The garage of a robotic mower has a hinged roof on two posts. This foot holds the right post upright on the lawn.

Measured in mm from the ground under the midpoint of the post's two bolts; x outward, y rearward, z up:
- The post's sole spans x −30 to 36 and y −50 to 45. It rises outward at 16° and is 71.6 high at x 0.
- Two M6 bolts, square to the sole, at (0, ±14). Two upright 8.3 holes in the sole at (−14, −35) and (−14, 32) can locate it.
- The charging plate fills x below 22 where y is under −65, and x below −58 from there to y 67.
- Nothing may pass x 146.
- Ground screws: 12 shank, 22 head.
- Worst load: 50 N down, 711 ahead of the datum, plus 7 N of roof 336 ahead.
- Outdoors for years; 50,000 a year.

The load hangs far in front, so the foot reaches 280 mm forward beside the charging plate. About that front end, 50 N × 0.43 m tips it with 22 N m. Two ground screws 364 mm further back hold this with about 60 N together, and two more pin the front.

I mould it in UV-stabilised PP, which takes knocks, damp soil and years of sun, as a 4 mm shell open below with 2 mm ribs. A pedestal rises to the post's slanted sole. Two 8 mm pegs locate the post, so the bolts only clamp; the rear one sees about 410 N. The bolt holes run straight up, in the mould's direction, and are 7.6 mm wide so that an M6 bolt can pass at 16°. Each ground screw sits in a cup 25 mm wide at its mouth, with a 14 mm hole, so its head is sunk and clamps a 4 mm floor close to the ground.

The model, in CadQuery:

```python
"""Foot right. The origin lies on the ground, on the charging plate's centre line; the brief's datum is at (254, 578, 0), with the axes alike."""

import math
import cadquery as cq

SHELL = 4  # the foot's walls
THIN = 2.5  # walls of the ground screws' cups
DRAFT = 1
CORE_DRAFT = 0.6  # ribs, bosses and bores
RIB = 2
FAR = 900  # cuts right through
ANCHOR_HOLE, ANCHOR_CUP = 14, 25  # for ground screws
FOOT_PLAN = [(283, 298, 8), (328, 298, 18), (357, 322, 18), (357, 668, 18), (338, 691, 18), (215, 691, 22), (215, 600, 6), (283, 600, 6)]
FOOT_RIM, FOOT_TOP, PEDESTAL_TOP, PEDESTAL_OUT = 17, 35, 62, 301
FOOT_ANCHORS = [(309, 350), (309, 462), (319, 660), (264, 662)]
POST_IN = 224
POST_OUT = 290
POST_SEAT_Z, POST_SEAT_SLOPE = 63, 16
POST_BOLTS, POST_BOLT_X = [564, 592], 254
POST_PEGS, POST_PEG = [(240, 543), (240, 610)], 8


def slope(angle):
    return math.tan(math.radians(angle))


def outline(points):
    """The wire of an outline (x, y, radius) with its corners rounded."""
    wire = cq.Wire.makePolygon([cq.Vector(x, y, 0) for x, y, _ in points], close=True)
    for x, y, radius in points:
        corner = min(wire.Vertices(), key=lambda v: math.dist(v.toTuple(), (x, y, 0)))
        wire = wire.fillet(radius, [corner])
    return wire


def block(x0, x1, y0, y1, radius, start, end, draft):
    """A box with rounded corners, narrowing from start to end by the draft."""
    plan = cq.Sketch().rect(x1 - x0, y1 - y0)
    if radius:
        plan = plan.vertices().fillet(radius).reset()
    return (
        cq.Workplane("XY", origin=((x0 + x1) / 2, (y0 + y1) / 2, start))
        .placeSketch(plan)
        .extrude(end - start, taper=draft)
    )


def holes(places, start, end, diameter, draft):
    """A round core at each place, going down from start to end and narrowing by the draft."""
    height = start - end
    core = cq.Solid.makeCone(
        diameter / 2, diameter / 2 - height * slope(draft), height, cq.Vector(0, 0, start), cq.Vector(0, 0, -1)
    )
    return cq.Workplane("XY").pushPoints(places).eachpoint(lambda loc: core.moved(loc))


def rib(x0, x1, y, root, tip):
    """A rib along x; RIB thick at its tip, and drafted to its root."""
    half = RIB / 2 + (root - tip) * slope(CORE_DRAFT)
    return (
        cq.Workplane("YZ", origin=(x0, 0, 0))
        .polyline([(y - RIB / 2, tip), (y + RIB / 2, tip), (y + half, root), (y - half, root)])
        .close()
        .extrude(x1 - x0)
    )


def outer_side(x, z, run, wall):
    """All that lies outside a slope through (x, z), which leans in by run for each mm of height."""
    x -= wall * math.hypot(1, run)
    return (
        cq.Workplane("XZ", origin=(0, 750, 0))
        .polyline([(x + (z + 20) * run, -20), (500, -20), (500, 120), (x - (120 - z) * run, 120)])
        .close()
        .extrude(500)
    )


def above_seat(drop):
    """All that lies above the slanted plane on which a post stands."""
    angle = math.radians(POST_SEAT_SLOPE)
    seat = cq.Plane(
        origin=(POST_IN, 0, POST_SEAT_Z),
        xDir=(math.cos(angle), 0, math.sin(angle)),
        normal=(-math.sin(angle), 0, math.cos(angle)),
    )
    return cq.Workplane(seat).workplane(offset=-drop).rect(2 * FAR, 2 * FAR).extrude(100)


def foot_form(wall):
    """One slope runs down its outer side, from the post to the rim."""
    edge, flank = FOOT_PLAN[2][0], (FOOT_PLAN[2][0] - PEDESTAL_OUT) / (PEDESTAL_TOP - FOOT_RIM)
    outside = outer_side(edge, FOOT_RIM, flank, wall)

    # wedge under the post
    bend = PEDESTAL_TOP + (PEDESTAL_OUT - POST_OUT - 1) / flank
    behind_post = (
        outside.intersect(outer_side(POST_OUT + 1, bend, 1 / (100 - bend), wall))
        .edges(cq.selectors.NearestToPointSelector((POST_OUT + 1 - wall, 500, bend)))
        .fillet(9 + wall)
    )
    wedge = block(222 + wall, 305 - wall, 525 + wall, 625 - wall, 4 - wall, PEDESTAL_TOP - wall - 1, 84, 2)
    if wall:
        wedge = wedge.edges("not #Z").fillet(0.5)
    wedge = wedge.cut(behind_post).cut(above_seat(wall))

    # pedestal
    pedestal = block(
        200 + wall, edge - 1 - wall, 515 + wall, 650 - wall, 10 - wall, -wall, PEDESTAL_TOP - wall, 4
    ).cut(outside)
    if not wall:
        pedestal = (
            pedestal.faces()
            .filter(lambda f: f.normalAt().z > 0.5)
            .edges()
            .filter(lambda e: e.Center().z > FOOT_TOP and abs(e.Center().x - PEDESTAL_OUT) > 0.1)
            .fillet(3)
        )

    # base
    plan = outline(FOOT_PLAN)
    if wall:
        plan = plan.offset2D(-wall)[0]
    form = cq.Workplane("XY").add(plan).toPending().extrude(FOOT_TOP, taper=2).translate((0, 0, -wall))
    if not wall:
        form = form.faces(">Z").edges().fillet(2.5)
    return form.union(pedestal).cut(outside).union(wedge)


room = foot_form(SHELL)
for y in (388, 424, 500):
    room = room.cut(rib(270, 360, y, 90, -SHELL - 1))
room = room.cut(rib(195, 360, 580, 90, -SHELL - 1))
room = room.cut(holes(FOOT_ANCHORS, FOOT_TOP, -SHELL - 1, ANCHOR_CUP + 2 * THIN, DRAFT))

foot = foot_form(0).cut(room)
foot = foot.cut(holes(FOOT_ANCHORS, FOOT_TOP + 8, SHELL, ANCHOR_CUP, DRAFT))
foot = foot.cut(
    cq.Workplane("XY", origin=(0, 0, -1)).pushPoints(FOOT_ANCHORS).circle(ANCHOR_HOLE / 2).extrude(SHELL + 2)
)
foot = foot.cut(
    cq.Workplane("XY", origin=(0, 0, 50))
    .pushPoints([(POST_BOLT_X + 0.4, y) for y in POST_BOLTS])
    .circle(7.6 / 2)
    .extrude(40)
)
seat = POST_SEAT_Z + (POST_PEGS[0][0] - POST_IN) * slope(POST_SEAT_SLOPE)
for x, y in POST_PEGS:
    foot = foot.union(
        cq.Workplane("XZ", origin=(x, y, 0))
        .polyline([(0, seat - 2), (POST_PEG / 2, seat - 2), (POST_PEG / 2 - 0.08, seat + 4.5), (POST_PEG / 2 - 1, seat + 6), (0, seat + 6)])
        .close()
        .revolve(360, (0, 0, 0), (0, 1, 0))
    )
foot = foot.cut(holes(POST_PEGS, seat + 3.5, seat - 8, POST_PEG - 4, -DRAFT))

result = foot
```
